Inside a bottle-shaped drone (a hemisphere below z 30, inner radius 28.2 mm from there to z 80, widening to 30.7 mm at z 133), one frame has to join battery, boards, camera, gear unit and shells. With z up from the body's bottom and y rearward from its axis, a 180 g battery 40.2 mm wide slides in from behind to y −8, between z 44 and 120, and latches upward by a 1.2 mm barb at y 19; its contacts (15.6 x 6 mm) pass forward at z 107, and a memory card at z 80 must be reached from the empty bay. Boards screw on at y −13 (x ±16.5, z 107; x ±18, z 59 and 77), the gear unit's feet with 4.1 mm spigots, 1 mm long, at x ±17.5, y ±16.3, z 127.7, and the camera's four grommets (6 mm hole, 1.5 mm panel) at x ±7, z 20 and 36.5, y 17.5. The shells clamp 2 mm, centred on y 0, at x ±26, z 59 and x ±28.6, z 133. Make 20,000 a year.

The battery has to slide in and out and needs guiding all the way, so the frame is a box round it, open to the rear. The side walls are 1.2 to 1.6 mm thick and share the battery case's draft, which keeps the play at 0.1 mm. The mouth has a lead-in, and a window in the 2 mm roof catches the latch.

The front wall carries the boards on 4.4 mm posts. Two openings in it pass the contacts and give access to the card. A tab 25 mm wide hangs below the bay for the camera's grommets.

Four bosses, the front two on ears, rise 5.7 mm above the roof to the gear unit. Recesses in them take its spigots, and ribs join them in pairs. Flat wings, 2 mm thick, reach out to the shells' screws.

PC-ABS, injection moulded, gives all this in one piece. The core draws to the rear, and a single slide from the top forms the bosses and the latch's window.

The part in CadQuery (millimetres):

```python
"""Spine."""

import math
import cadquery as cq

EY, EZ = cq.Vector(0, 1, 0), cq.Vector(0, 0, 1)
SIDES = (-1, 1)
DRAFT = 0.6  # degrees, on moulded walls
LEAN = math.tan(math.radians(DRAFT))
LEAD_IN = 0.3
PILOT = 1.6
SHELL_SCREWS = [(26, 59), (28.6, 133)]  # x, z; the left row mirrors the right
WING_T = 2  # the shells' screws clamp the wings
SHELL_CLEAR = 1.9
LEG_X = 17.5
LEG_Y = 16.3
LEG_SPIGOT = 4.3  # the recess at its mouth, where the spigot is 4.1
LEG_PILOT_H = 1
COVER_Z = 127.7
BAY_FLOOR, BAY_RIM, BAY_WALL, BAY_PLAY, BAY_LEAD_IN = -8, 17.5, 1.5, 0.1, 0.6
ROOF_LIP = [(19.5, 20.2), (10, 24.5)]  # the roof runs on past the rim, behind the barb
TAB_W, TAB_FOOT, SPINE_PILOT_L = 25, 14.5, 9  # the tab that carries the camera's dampers
SPINE_W, SPINE_FOOT, SPINE_TOP, SPINE_RIB_H, SPINE_BOSS_D = 21.6, 42, 122, 4.5, 7.4
CASE_W = 40.2
CASE_FOOT = 44
CASE_TOP = 120
CASE_PARTING = 19
CASE_Z = (CASE_FOOT + CASE_TOP) / 2
LATCH_W = 12
LATCH_PLAY = 0.3
CONTACT_W = 15.6
CONTACT_H = 6
BOARD_Y = -13
STACK_Z = 107
STACK_HOLES = [(-16.5, 0), (16.5, 0)]
VIDEO_Z = 68
VIDEO_HOLES = [(x, y) for x in (-18, 18) for y in (-9, 9)]
CARD_WINDOW = (17, 17, 0, 12)  # width, height and place on the video board: the card is reached through the battery bay
DAMPERS = [(x, z) for x in (-7, 7) for z in (20, 36.5)]  # the camera's grommets; they take gear whine and knocks, but not the rotors' beat
DAMPER_HOLE = 6


def front_plane(y=0, x=0, z=0):
    """Sketches on it read x and z, and grow toward the front."""
    return cq.Workplane("XZ", origin=(x, y, z))


def peg(at, way, d, length, draft=DRAFT):
    """A round boss or cored hole: d across at its root, narrowing by its draft."""
    if not draft:
        return cq.Solid.makeCylinder(d / 2, length, cq.Vector(*at), way)
    tip = d / 2 - length * math.tan(math.radians(draft))
    return cq.Solid.makeCone(d / 2, tip, length, cq.Vector(*at), way)


def bore(body, at, way, d, length, lead=0.0):
    """A straight hole, with a lead-in at its mouth."""
    body = body.cut(peg(at, way, d, length, 0))
    if lead:
        body = body.cut(peg(at, way, d + 2 * lead, lead, 45))
    return body


def panel(width, height, radius):
    return cq.Sketch().rect(width, height).vertices().fillet(radius)


def brick(x0, x1, y0, y1, z0, z1):
    return cq.Workplane("XY").box(x1 - x0, y1 - y0, z1 - z0, centered=False).translate((x0, y0, z0))


LEGS = [(hand * LEG_X, side * LEG_Y) for hand in SIDES for side in SIDES]
BAY_FRONT = BAY_FLOOR - BAY_WALL
BOARD_POSTS = [(x, STACK_Z + z) for x, z in STACK_HOLES] + [(x, VIDEO_Z + z) for x, z in VIDEO_HOLES]


def bay():
    """It follows the draft of the battery's case."""
    less = 2 * (LEAN * (CASE_PARTING - BAY_FLOOR) - BAY_PLAY)

    def section(grow):
        return panel(CASE_W - less + 2 * grow, CASE_TOP - CASE_FOOT - less + 2 * grow, 1.5 + grow)

    def flare(y, length, grow, spread):
        far = section(grow + spread).moved(cq.Location((0, 0, -length)))
        return front_plane(y, 0, CASE_Z).placeSketch(section(grow), far).loft(ruled=True)

    lip_end = ROOF_LIP[-1][1]
    mouth = BAY_RIM - BAY_LEAD_IN
    lead_in = flare(mouth, 2 * BAY_LEAD_IN, LEAN * (mouth - BAY_FLOOR), 2 * BAY_LEAD_IN)
    lead_in = lead_in.cut(brick(-CASE_W, CASE_W, 0, 40, CASE_TOP - 2, CASE_TOP + 10))
    lip_edge = (
        cq.Workplane("YZ")
        .polyline([(lip_end - 1, CASE_TOP), (lip_end + 0.5, CASE_TOP), (lip_end + 0.5, CASE_TOP + 1.5)])
        .close()
        .extrude(CASE_W / 2 - 2, both=True)
    )
    return lead_in.union(flare(BAY_FLOOR, 40, 0, LEAN * 40)).union(lip_edge)


def latch_window():
    return brick(0.4 - LATCH_W / 2, LATCH_W / 2 - 0.4, CASE_PARTING - 4, CASE_PARTING + LATCH_PLAY, CASE_TOP, SPINE_TOP + 1)


plan = [(SPINE_W + LEAN * BAY_FRONT, BAY_FRONT), (SPINE_W, 0), (SPINE_W - LEAN * BAY_RIM, BAY_RIM)]
side = [(BAY_FRONT, SPINE_FOOT + LEAN * (BAY_RIM - BAY_FRONT)), (BAY_RIM, SPINE_FOOT), (BAY_RIM, SPINE_TOP), (BAY_FRONT, SPINE_TOP)]
(low_x, low_z), (high_x, high_z) = SHELL_SCREWS
wings = [[(20.5, low_z - 9), (low_x + 1.9, low_z - 3.5), (low_x + 1.9, low_z + 3.5), (20.5, low_z + 9)],
         [(20.5, SPINE_TOP - 22), (high_x + 0.4, SPINE_TOP - 4), (high_x + 1.9, high_z + 3.5), (high_x - 3.9, high_z + 3.5), (high_x - 3.9, SPINE_TOP + 5), (SPINE_W + 1.2, SPINE_TOP - 1), (20.5, SPINE_TOP - 1)]]

spine = cq.Workplane("XY").polyline(plan + [(-x, y) for x, y in reversed(plan)]).close().extrude(SPINE_TOP + 1)
spine = spine.intersect(cq.Workplane("YZ").polyline(side).close().extrude(SPINE_W + 1, both=True))
lip_plan = [plan[-1], *ROOF_LIP]
spine = spine.union(
    cq.Workplane("XY", origin=(0, 0, CASE_TOP))
    .polyline(lip_plan + [(-x, y) for x, y in reversed(lip_plan)])
    .close()
    .extrude(SPINE_TOP - CASE_TOP)
)
for hand in SIDES:
    for wing in wings:
        spine = spine.union(front_plane().polyline([(hand * x, z) for x, z in wing]).close().extrude(WING_T / 2, both=True))
    for x, z in SHELL_SCREWS:
        spine = bore(spine, (hand * x, -WING_T, z), EY, SHELL_CLEAR, 2 * WING_T)
    ear = (  # ear under a front leg
        front_plane(BAY_FRONT, hand * LEG_X, SPINE_TOP - 1)
        .rect(SPINE_BOSS_D + 0.3, 2)
        .extrude(LEG_Y + BAY_FRONT + SPINE_BOSS_D / 2 + 0.1, taper=DRAFT)
    )
    rib = (  # rib from boss to boss
        cq.Workplane("XY", origin=(hand * LEG_X, 0, SPINE_TOP - 0.5))
        .rect(BAY_WALL, 2 * LEG_Y)
        .extrude(SPINE_RIB_H + 0.5, taper=DRAFT)
    )
    spine = spine.union(ear).union(rib)
for x, y in LEGS:
    spine = spine.union(peg((x, y, SPINE_TOP - 0.5), EZ, SPINE_BOSS_D, COVER_Z - SPINE_TOP + 0.5))
    spine = spine.cut(peg((x, y, COVER_Z), -EZ, LEG_SPIGOT, LEG_PILOT_H + 0.2, 3))
    spine = bore(spine, (x, y, COVER_Z), -EZ, PILOT, SPINE_PILOT_L)
spine = spine.cut(bay())
spine = spine.union(
    front_plane(BAY_RIM, 0, (TAB_FOOT + SPINE_FOOT + 1) / 2)
    .placeSketch(panel(TAB_W, SPINE_FOOT + 1 - TAB_FOOT, 1))
    .extrude(BAY_WALL)
)
for x, z in DAMPERS:
    spine = bore(spine, (x, BAY_RIM, z), -EY, DAMPER_HOLE, BAY_WALL)
for x, z in BOARD_POSTS:
    spine = spine.union(peg((x, BAY_FRONT, z), -EY, 4.4, BAY_FRONT - BOARD_Y))
    spine = bore(spine, (x, BOARD_Y, z), EY, PILOT, BAY_FLOOR - BOARD_Y, LEAD_IN)
spine = spine.cut(front_plane(BAY_FLOOR, 0, STACK_Z).placeSketch(panel(CONTACT_W + 1, CONTACT_H + 1, 0.5)).extrude(BAY_WALL))
spine = spine.cut(
    front_plane(BAY_FLOOR, CARD_WINDOW[2], VIDEO_Z + CARD_WINDOW[3])
    .placeSketch(panel(*CARD_WINDOW[:2], 2))
    .extrude(BAY_WALL)
)
spine = spine.cut(latch_window())

result = spine
```
